This bracket guides air into one side of a blower wheel and carries motor and wheel, under 1.9 kg centred within 75 mm of its mounts, at up to 3 g. In mm from the wheel's axis and middle, and degrees anticlockwise from the right as seen from outside, the shells hold it in a groove at 83.4, 3.9 wide at 19 above the axis and tapering 0.6° a face from there, 4.5 deep, with a floor that reaches 78.5 in arcs of radius 77.4 at the top and 74.9 at the bottom, side flats leaning from 75.3 at 19 above the axis to 73.3 at 19 below, and key pockets 14.5 wide at the top (86) and 28.5 at the bottom (85.8; opposite side 14.5). Rubber mounts, 15 across with 11 necks, grip it from 72.5 to 76.5 at radius 30 and 100, 220 and 340°; the wheel ends at 72 with blades from radius 63, the motor's 81 cover at 67.5 may move 1, 17.3 glands stand at radius 27, 170 and 270°, and 50,000 a year face -25 to 50 °C.

At 3 g the motor can tip the bracket with 1.9 × 9.81 × 3 × 0.075 = 4.2 Nm, yet air must pass. So three beams cross from rim to rim edge-on to the stream, 29.5 mm deep but at most 3 mm thick. 

With three short walls the beams frame three mount pockets. Each has a foot 4 mm thick with an 11 mm hole. The beams' inner edges lie at 68.5 mm and stop the cover after 1 mm.

The bell mouth narrows to 130 mm and ends 4 mm from the wheel, which limits backflow. The rim is 3.8 mm thick at its thickest, so it drops into the groove. Six crush ribs, 0.08 mm thicker than the groove, then wedge it. The lower key is 28.3 mm wide and cannot enter the opposite side.

I mould it in PP-GF30. The beams lie along the axis with 0.6° of draft, so the mould opens and shuts.

The part in FreeCAD (millimetres):

```python
"""Motor bracket. Three deep beams cross from rim to rim and frame a pocket for each mount; their edges stop the motor before the wheel strikes.
The motor rocks on its mounts at about 20 Hz, under half its rated speed."""

import FreeCAD as App
import Part
from FreeCAD import Vector
from math import cos, radians, sin, tan

X, Y, Z = Vector(1, 0, 0), Vector(0, 1, 0), Vector(0, 0, 1)
FAR = 200
DRAFT = 0.6
LEAN = tan(radians(DRAFT))
SEAM_Z = 19
INLET_R = 74
INLET_FLAT = 70.8
BOSS_Y = 87.5
SHUT_OFF = tan(radians(3))  # the lean of edges at which steel shuts on steel
KEY_Z, KEY_W = 81.5, 10
MOTOR_KEY_W = 24  # this bracket's lower key is wider than the opposite side's, so that the motor goes in one way only
RIM_Y, RIM_T, RIM_W, RIM_PLAY, RIM_CRUSH = 83.4, 3.8, 4.3, 0.2, 0.08
THROAT_R, THROAT_Z = 65, 76
HUB_BACK = 76
WEB_BACK = [(0, HUB_BACK), (28.5, HUB_BACK), (37, 83), (50, 87), (58, 84), (THROAT_R + 0.5, THROAT_Z + 0.2), (INLET_R - 5, RIM_Y), (INLET_R + 1, RIM_Y)]
COVER_TOP = 67.5
MOUNT_AT = 30
MOUNT_ANGLES = (100, 220, 340)
MOUNT_NECK = 11
MOUNT_LIP = 5
STOP_Z, FOOT_Z, FOOT_T, BEAM_T, BEAM_TOP, POCKET_R = COVER_TOP + 1, COVER_TOP + MOUNT_LIP, 4, 3, 98, 11.5
BEAM_BACK = [(0, STOP_Z), (53, STOP_Z), (56, FOOT_Z), (59, THROAT_Z + 0.2), *WEB_BACK[-3:]]


def polar(r, angle):
    return r * cos(radians(angle)), r * sin(radians(angle))


def both_sides(half):
    return half + [(-u, v) for u, v in half[::-1]]


def polygon(corners):
    return Part.Face(Part.makePolygon(corners + corners[:1]))


def turned(*points):
    """A body of revolution about z."""
    return polygon([Vector(r, 0, z) for r, z in points]).revolve(Vector(), Z, 360)


def prism(u, v, points):
    """Points are measured along u and v; the body runs far both ways across them."""
    out = u.cross(v) * FAR
    return polygon([u * a + v * b - out for a, b in points]).extrude(out * 2)


def wedge(u, v, middle, thick, z, reach):
    """A plate that is thickest at height z and drafted up and down from there."""
    thin = thick / 2 - reach * LEAN
    return prism(u, v, [(middle + w, h) for w, h in both_sides([(thin, z - reach), (thick / 2, z), (thin, z + reach)])])


def inlet_outline(grow):
    """Round, with two flats below the seam so that the lower shell draws."""
    x, top = INLET_FLAT + grow, INLET_R + grow
    low = x - 2 * SEAM_Z * SHUT_OFF
    a, b = Vector(x, SEAM_Z, 0), Vector(-x, SEAM_Z, 0)
    c, d = Vector(-low, -SEAM_Z, 0), Vector(low, -SEAM_Z, 0)
    outline = [
        Part.Arc(a, Vector(0, top, 0), b),
        Part.LineSegment(b, c),
        Part.Arc(c, Vector(0, -top, 0), d),
        Part.LineSegment(d, a),
    ]
    return Part.Face(Part.Wire([edge.toShape() for edge in outline]))


def key(grow, turn, width=KEY_W):
    tip, top = width / 2 + grow / 2, KEY_Z + grow
    points = [(tip + 9, top - 12), (tip, top), (-tip, top), (-tip - 9, top - 12)]
    body = polygon([Vector(x, y, 0) for x, y in points]).extrude(Z * FAR)
    corners = [e for e in body.Edges if e.BoundBox.ZLength > FAR / 2 and e.CenterOfMass.y > top - 1]
    return body.makeFillet(3, corners).rotated(Vector(), Z, turn)


def rim(thick, lower_key):
    """A bracket's keyed rim."""
    body = inlet_outline(RIM_W).extrude(Z * FAR)
    body = body.multiFuse([key(RIM_W, 0), key(RIM_W, 180, lower_key)]).removeSplitter()
    return body.common(wedge(Z, Y, RIM_Y, thick, SEAM_Z, 110))


def bend(start, heading, radius, sweep):
    """Start, middle and end of an arc in the XZ plane that leaves start at the angle heading."""
    x, z = polar(radius, heading + 90)
    points = []
    for angle in (heading, heading + sweep / 2, heading + sweep):
        u, v = polar(radius, angle + 90)
        points.append(Vector(start[0] - x + u, 0, start[1] - z + v))
    return points


def inlet_ring(webs, lower_key):
    """Bell mouth and rim round a bracket's webs."""
    # crush ribs wedge the rim in its groove, midway between the ends of the motor's beams
    band = inlet_outline(RIM_W - 0.3).extrude(Z * FAR).cut(inlet_outline(0.3).extrude(Z * FAR))
    band = band.common(wedge(Z, Y, RIM_Y, RIM_T + RIM_PLAY / 2 + RIM_CRUSH, SEAM_Z, 110))
    spoke = Part.makeBox(12, 1.5, FAR, Vector(INLET_R - 6, -0.75, 0))
    ribs = [band.common(spoke.rotated(Vector(), Z, MOUNT_ANGLES[0] + 60 * i)) for i in range(6)]

    # bell mouth
    mouth = bend((THROAT_R, THROAT_Z), 88, 11, -85)
    back = bend((THROAT_R + 2, THROAT_Z), 88, 9, -48)
    corner = Vector(mouth[2].x, 0, back[2].z)
    section = [
        Part.Arc(*mouth),
        Part.LineSegment(mouth[2], corner),
        Part.LineSegment(corner, back[2]),
        Part.Arc(*back[::-1]),
        Part.LineSegment(back[0], mouth[0]),
    ]
    bell = Part.Face(Part.Wire([edge.toShape() for edge in section])).revolve(Vector(), Z, 360)

    ring = webs.fuse(bell).removeSplitter()
    ring = ring.common(inlet_outline(-RIM_PLAY).extrude(Z * FAR))
    bore = turned((0, THROAT_Z), (THROAT_R - 3, THROAT_Z), (INLET_R - 1, BOSS_Y), (0, BOSS_Y))
    ring = ring.fuse(rim(RIM_T, lower_key).cut(bore)).removeSplitter()
    return ring.multiFuse(ribs).removeSplitter()


def at_mounts(shape):
    return [shape.rotated(Vector(), Z, angle) for angle in MOUNT_ANGLES]


across = (POCKET_R * 3 + BEAM_T / 2) * 2 * tan(radians(30))
long_beams = at_mounts(wedge(X, Z, POCKET_R - MOUNT_AT / 2, BEAM_T, FOOT_Z, 40))
short_beam = wedge(X, Z, MOUNT_AT + POCKET_R, BEAM_T, FOOT_Z, 14)
short_beam = short_beam.common(Part.makeBox(FAR, across, FAR, Vector(0, -across / 2, 0)))

foot_corners = [polar(2 * POCKET_R, angle) for angle in (180, 300, 60)]
foot = polygon([Vector(MOUNT_AT + x, y, FOOT_Z) for x, y in foot_corners]).extrude(Z * FOOT_T)
foot = foot.cut(Part.makeCylinder(MOUNT_NECK / 2, FOOT_T + 2, Vector(MOUNT_AT, 0, FOOT_Z - 1)))

beams = long_beams[0].multiFuse(long_beams[1:]).removeSplitter()
beams = beams.multiFuse(at_mounts(short_beam)).removeSplitter()
beams = beams.multiFuse(at_mounts(foot)).removeSplitter()
beams = beams.common(turned(*BEAM_BACK, (INLET_R + 1, BOSS_Y + 1), (THROAT_R - 3, BEAM_TOP), (0, BEAM_TOP)))

result = inlet_ring(beams, MOTOR_KEY_W)
Part.show(result)
```
